Rangers launch a 4 kg belly-landing drone with a bungee whose 5 mm steel ring pulls 150 N forward and 15° down, about 240 mm behind the nose, and must drop off by itself once the aircraft overtakes it. The part that takes the ring sits on the centreline in a slot through the foam belly, whose skin lies 85 to 88 mm below the root chord; above it is a 3 mm tray with its underside 52 mm below the chord, which can be slotted at 212 and 270 mm from the nose. It should also keep the chin off grass and dirt on landing, and fit between the camera's recess, ending at 177 mm, and a belly guard starting at 290 mm. Yearly need: 1,500.

The pull has to reach the tray, because foam alone would tear, and the same piece has to slide on dirt. A flat profile does both, so I cut it from 6 mm plywood by laser, with no tooling.

The throat is 6 mm high for the 5 mm ring and opens aft. Under tension the ring sits against the rounded front end; when the cord goes slack it slips out backwards. The finger below is 9 mm deep and reaches 12 mm aft, enough for the 39 N downward share of the pull.

Ahead of the throat a ramp falls from the skin to 103 mm below the chord over 36 mm, so the hook meets the ground as a skid, not as a step. The body is 90 mm long, which spreads the glue in the belly. Two 16 mm tabs rise 3 mm into the tray and carry the forward pull in shear.

The model, in CadQuery:

```python
"""Tow hook, drawn in the flat: x runs aft from the nose, y up from the root chord, and z = 0 is the aircraft's centreline."""

import cadquery as cq

PLY = 3
THICK_PLY = 6
FLOOR = -52
HOOK_FRONT, HOOK_REAR, HOOK_Y, HOOK_FINGER, HOOK_THROAT, HOOK_RAMP = 196, 286, 240, 12, 6, 36  # tow hook for the bungee's ring
HOOK_CHIN, HOOK_HEEL, HOOK_SOLE, HOOK_TAB, HOOK_TAB_YS = -84, -88, -103, 16, (212, 270)

throat, tip = HOOK_HEEL - HOOK_THROAT, HOOK_Y + HOOK_FINGER
plan = (
    cq.Workplane("XY")
    .moveTo(HOOK_Y, HOOK_HEEL)
    .lineTo(HOOK_REAR, HOOK_HEEL)
    .lineTo(HOOK_REAR, FLOOR)
    .lineTo(HOOK_FRONT, FLOOR)
    .lineTo(HOOK_FRONT, HOOK_CHIN)
    .lineTo(HOOK_FRONT + HOOK_RAMP, HOOK_SOLE)
    .lineTo(tip, HOOK_SOLE)
    .lineTo(tip, throat)
    .lineTo(HOOK_Y, throat)
    .threePointArc((HOOK_Y - HOOK_THROAT / 2, HOOK_HEEL - HOOK_THROAT / 2), (HOOK_Y, HOOK_HEEL))
    .close()
)
hook = (
    plan.extrude(THICK_PLY / 2, both=True)
    .edges("|Z")
    .filter(lambda e: e.Center().y < throat + 0.1 and abs(e.Center().x - HOOK_Y) > 1)
    .fillet(3)
)
tabs = (
    cq.Workplane("XY")
    .pushPoints([(y, FLOOR) for y in HOOK_TAB_YS])
    .rect(HOOK_TAB, 2 * PLY)
    .extrude(THICK_PLY / 2, both=True)
)

result = hook.union(tabs)
```
